At the nose of a slope mower, tall grass has to get in to the blades, but stones must not fly out forward. Design the flexible guard that hangs there.

It fixes to the back of a flat front plate whose lower edge is 215 mm above ground. Six M6 bolts in that plate are 232 mm above ground, spaced 104 mm apart about the centreline. A steel strip behind clamps it, from 218 to 246 mm above ground. The space between the chassis sides is 612 mm.

The blade housing behind moves up and down; at its highest, its lower edge is 175 mm above ground, and the guard must still cover that gap. Keep at least 110 mm of ground clearance so it does not drag. It will be bent by stems all day, wet, muddy and in sun. 400 a year.

Separate flaps let stems push through one at a time while the neighbours stay down. One 4 mm rubber sheet, 600 by 118 mm, gives them all: seven slits at 80 mm pitch make eight flaps, the outer two about three quarters as wide.

The lower edge hangs 128 mm above ground. That covers the blade housing's edge by 47 mm at its highest setting and stays clear of the ground.

At the sides the sheet leaves 6 mm each in the space of 612 mm. Cut to 564 mm, the length of the steel strip, it would leave 24 mm open beside each outer flap, where a stone can fly out forward. So the last 18 mm at each end stands past the strip, unclamped, but the front plate backs it against stones from behind.

The slits are 4 mm wide and stop 4 mm below the front plate's edge. Above them the sheet stays whole, and from 218 mm up it is clamped, so the flaps bend below the strip and the bolts see no tearing. Each slit ends in a full radius, because a sharp end would start a tear.

Six 6.6 mm holes take the bolts. Slits, holes and outline are laser-cut in one pass, with no die to buy for 400 a year. The rubber must be EPDM, which stands sun, ozone and wet with no coating; plain natural rubber would crack where the flaps bend.

The part in CadQuery (millimetres):

```python
"""Curtain, drawn lying flat: X runs across from the centreline, Y is the height above ground."""

import cadquery as cq

CLEAR = {3: 3.4, 4: 4.5, 6: 6.6, 8: 9}
FRONT_LOW = 215
CURTAIN_LOW, CURTAIN_TOP, CURTAIN_Y, CURTAIN_T, FLAPS, FLAP_PITCH, SLIT = 128, 246, 300, 4, 8, 80, 4
STRIP_Z, STRIP_BOLTS = 232, [(k - 2.5) * 104 for k in range(6)]

slit_top = FRONT_LOW - 4
curtain = (
    cq.Workplane("XY", origin=(0, CURTAIN_LOW, 0))
    .box(2 * CURTAIN_Y, CURTAIN_TOP - CURTAIN_LOW, CURTAIN_T, centered=(True, False, False))
    .rarray(FLAP_PITCH, 1, FLAPS - 1, 1)
    .slot2D(2 * (slit_top - CURTAIN_LOW), SLIT, 90)
    .cutThruAll()
    .pushPoints([(y, STRIP_Z - CURTAIN_LOW) for y in STRIP_BOLTS])
    .circle(CLEAR[6] / 2)
    .cutThruAll()
)

result = curtain
```
